In a bench vacuum pump, the pumping stack (about 4 kg, centred some 50 mm out) hangs from a bracket by this part alone. It also closes the first chamber. Places (u, v) are sideways and up from the shaft.

- Rotor: its 42.94 mm body runs against the stack face. Its 17.97 mm journal is 30 mm long and loads this part with up to 140 N.
- Bracket: bore 40 mm, 17 mm deep, with a 2.5 mm O-ring in a recess round its mouth; M6 threads at (±32, −36) and (±32, 45.5).
- Stack: five M5 screws on a 63 mm circle centred at (0, −3.5), the first at the top, reach 8 mm in. Dowels of 5 mm at (28, −21) and (−29, −19) reach 6.5 mm in. The rotor clears its chamber by only 0.03 mm, so the dowel holes are drilled and reamed through the whole stack together, bolted up on an arbor that fills its bearings, with each chamber pressed down on a 43.00 mm ring on the arbor, which sets that gap.
- Oil arrives by a 3 mm hole at (30.5, −2), and must reach the journal and a bought 18 × 30 × 7 lip seal.
- Oil at up to 80 °C; 3,000 a year.

The part is bearing, chamber wall and mounting at once, so I make it in cast iron, which runs well against an oiled steel journal and grinds flat. It is sand cast, then milled, ground and honed.

The plate is 78 × 95 × 12 mm, wide enough for the four bracket screws outside the stack. A 39.96 mm boss stands 15 mm out and centres it in the bracket with 0.04 mm of clearance. Boss, bearing and seal seat are cut in one set-up, so they share an axis.

The bearing is 18.5 mm long: 140 N / (18 × 18.5) = 0.4 MPa. The seal sits in the boss's end, with 5 mm of wall round it. Behind it is a 27 mm room, 1.5 mm deep. A cross drilling, plugged at the edge, and a 2 mm hole bring oil there, and the chamber's suction draws it on through the bearing.

The stack's weight is slight for the screws: 40 N × 50 mm over 81.5 mm is about 25 N.

The part in build123d (millimetres):

```python
"""Drive plate."""

from math import cos, radians, sin
from build123d import *

FIT = 0.04
LEAD = 0.5  # lead-in chamfer
STOCK = 2  # on cast faces that are machined
OFFSET = 3.5
DRIVE_T = 12
STACK_CIRCLE = 63
STACK_SCREWS = [(STACK_CIRCLE / 2 * sin(radians(a)), STACK_CIRCLE / 2 * cos(radians(a)) - OFFSET) for a in range(0, 360, 72)]
DOWELS, DOWEL_D = [(28, -21), (-29, -19)], 5  # uneven, so that each piece fits one way
DRIVE_W, DRIVE_V = 78, (-43, 52)
MODULE_SCREWS = [(u, v) for u in (-32, 32) for v in (-36, 45.5)]
SPIGOT_D = 40
SPIGOT_L = 15
JOURNAL_D, SEAL_D, SEAL_L = 18, 30, 7  # ISO 6194 lip seal
SEAL_ROOM_D, SEAL_ROOM_L = 27, 1.5  # full of oil, behind the shaft seal
JET_D = 2
OIL_V = -2
GALLERY_D = 3
OILWAY_D = 3.3
OILWAY_TAP = 6
GALLERY = (30.5, OIL_V)
SEAL_FEED = (12, OIL_V)
DRIVE_WAY = (DRIVE_W / 2, 11, DRIVE_T / 2)
UP = (Align.CENTER, Align.CENTER, Align.MIN)
CUT = Mode.SUBTRACT


def facing(way, *points):
    return Locations(*[Plane(point, z_dir=way) for point in points])


def oilway(start, end, z):
    with facing((start, 0, 0), (start, OIL_V, z)):
        Hole(2, OILWAY_TAP)
        Hole(OILWAY_D / 2, abs(start - end))


def drive_casting(stock=0):
    with BuildPart() as casting:
        with BuildSketch(Plane.XY.offset(-stock)), Locations((0, DRIVE_V[1])):
            RectangleRounded(DRIVE_W, DRIVE_V[1] - DRIVE_V[0] + STOCK, 6, align=(Align.CENTER, Align.MAX))
        extrude(amount=DRIVE_T + 2 * stock, taper=1)
    return casting.part


with BuildPart() as plate:
    add(drive_casting())
    split(bisect_by=Plane.ZX.offset(DRIVE_V[0]))
    Cylinder((SPIGOT_D - FIT) / 2, DRIVE_T + SPIGOT_L, align=UP)
    chamfer(plate.edges().sort_by(Axis.Z)[-1], LEAD)
    Hole(JOURNAL_D / 2)
    with Locations((0, 0, DRIVE_T + SPIGOT_L)):
        CounterSinkHole(SEAL_D / 2, SEAL_D / 2 + LEAD, SEAL_L, 90)
        Hole(SEAL_ROOM_D / 2, SEAL_L + SEAL_ROOM_L)
    for places, d in ((STACK_SCREWS, 5), (DOWELS, DOWEL_D), (MODULE_SCREWS, 6.6)):
        with Locations(*places):
            Hole(d / 2)
    oilway(*DRIVE_WAY)
    with Locations(GALLERY):
        Hole(GALLERY_D / 2, DRIVE_WAY[2])
    with Locations((*SEAL_FEED, DRIVE_WAY[2])):  # the high stage draws the oil on from the seal's room, through the bearing
        Cylinder(JET_D / 2, SPIGOT_L, align=UP, mode=CUT)

result = plate.part
```
